- A spray nozzle hangs under each motor of a drone on a rod with a flexible sleeve. This part fixes the sleeve to the motor's cover.
- Datum: the cover's flat underside, on the axis.
- Cover: three 2.4 mm pilot holes for 2.9 mm tapping screws, on a 13.5 mm radius, 120° apart. Screw heads are 5.5 mm across.
- Sleeve: silicone, 15.5 mm bore, 21.5 mm outside, held by a 7 mm wide band clamp.
- The rod's upper end sits inside the sleeve, 40 mm down. At least 10 mm of sleeve above it must stay free to bend.
- Side load: 10 N at the nozzle's tip, 201 mm down.
- Pesticide mist. 8,000 a year.

A flange with a spigot does the job, moulded in PA6-GF30 and parted on the flange's top.

The flange is 36 mm across and 3 mm thick, with three 3.4 mm holes. A short neck about 20 mm across stays clear of the screw heads and ends in a shoulder 7 mm down, where the sleeve stops.

The spigot tapers from 16.3 to 15.8 mm for draft, so the 15.5 mm sleeve is stretched all along it, down to a 1.5 mm lead-in at the tip. At 21 mm long it leaves ample room for the clamp. It ends 28 mm down, which leaves 12 mm of free sleeve above the rod.

The inside is cored from the top to keep the wall thin, about 2 mm round the spigot, and the tip stays closed. The short neck is thicker, 3.8 mm, and may sink a little, but nothing fits on its outside. At the shoulder the load gives 10 x 194 = 1.9 N m over about 280 mm³, or 7 MPa.

The part in build123d (millimetres):

```python
"""Rod adapter. The cover's underside, the datum, lies at z = -24, and the spigot points down."""

import math
from collections import namedtuple
from build123d import *

CLEAR = {3: 3.4, 4: 4.5, 5: 5.5}  # clearance holes, ISO 273 medium
PITCH = {3: 0.5, 4: 0.7, 5: 0.8, 6: 1}
SHELL = 2.5
COVER_LOW = -24
ADAPTER_D = 36
ADAPTER_T = 3
ADAPTER_SCREW_R = 13.5
ADAPTER_SCREW_ANGLES = (60, 180, 300)
ROD_D = 16
SPIGOT_END = -52
ROOT_Z = (-89, -31)
DOWN = (0, 0, -1)
STANDING = (Align.CENTER, Align.CENTER, Align.MIN)
Bore = namedtuple("Bore", "at way d depth kind", defaults=["drill"])  # kind: drill, ream, tap or blind tap


def slope(degrees):
    return math.tan(math.radians(degrees))


def polar(radius, degrees, z=0):
    return (radius * math.cos(math.radians(degrees)), radius * math.sin(math.radians(degrees)), z)


def toward(at, way):
    """The place whose z points along way."""
    return Location(Plane(origin=at, z_dir=way))


def outline(points, plane=Plane.XZ, radius=0):
    """A closed sketch through the points, with rounded corners if a radius is given."""
    with BuildSketch(plane) as sketch:
        Polygon(*points, align=None)
        if radius:
            fillet(sketch.vertices(), radius)
    return sketch.sketch


def post(at, way, d, length, draft=0, mode=Mode.ADD):
    """A round feature of the part being built, d across at its foot, narrowing by the draft."""
    with Locations(toward(at, way)):
        if draft:
            Cone(d / 2, d / 2 - length * slope(draft), length, align=STANDING, mode=mode)
        else:
            Cylinder(d / 2, length, align=STANDING, mode=mode)


def bores(holes):
    """Machined holes of the part being built. A blind thread has three pitches of tap drill, and its point, beyond it."""
    for hole in holes:
        post(hole.at, hole.way, hole.d, hole.depth, mode=Mode.SUBTRACT)
        if hole.kind == "blind tap":
            core, depth = hole.d - PITCH[hole.d], hole.depth + 3 * PITCH[hole.d]
            post(hole.at, hole.way, core, depth, mode=Mode.SUBTRACT)
            with Locations(toward(Vector(hole.at) + Vector(hole.way) * depth, hole.way)):
                Cone(core / 2, 0, 0.3 * core, align=STANDING, mode=Mode.SUBTRACT)


ADAPTER_SCREWS = [polar(ADAPTER_SCREW_R, angle)[:2] for angle in ADAPTER_SCREW_ANGLES]

flange, shoulder, spigot = COVER_LOW - ADAPTER_T, ROOT_Z[1], ROD_D / 2
with BuildPart() as part:
    revolve(outline([
        (spigot - 1.5, COVER_LOW), (ADAPTER_D / 2, COVER_LOW), (ADAPTER_D / 2 - 0.1, flange), (spigot + 2.2, flange), (spigot + 2, shoulder), (spigot + 0.15, shoulder),
        (spigot - 0.1, SPIGOT_END + 1.5), (spigot - 1, SPIGOT_END), (0, SPIGOT_END), (0, SPIGOT_END + SHELL), (spigot - 2.4, SPIGOT_END + SHELL),
    ]))
    bores([Bore((x, y, COVER_LOW), DOWN, CLEAR[3], ADAPTER_T) for x, y in ADAPTER_SCREWS])

result = part.part
```
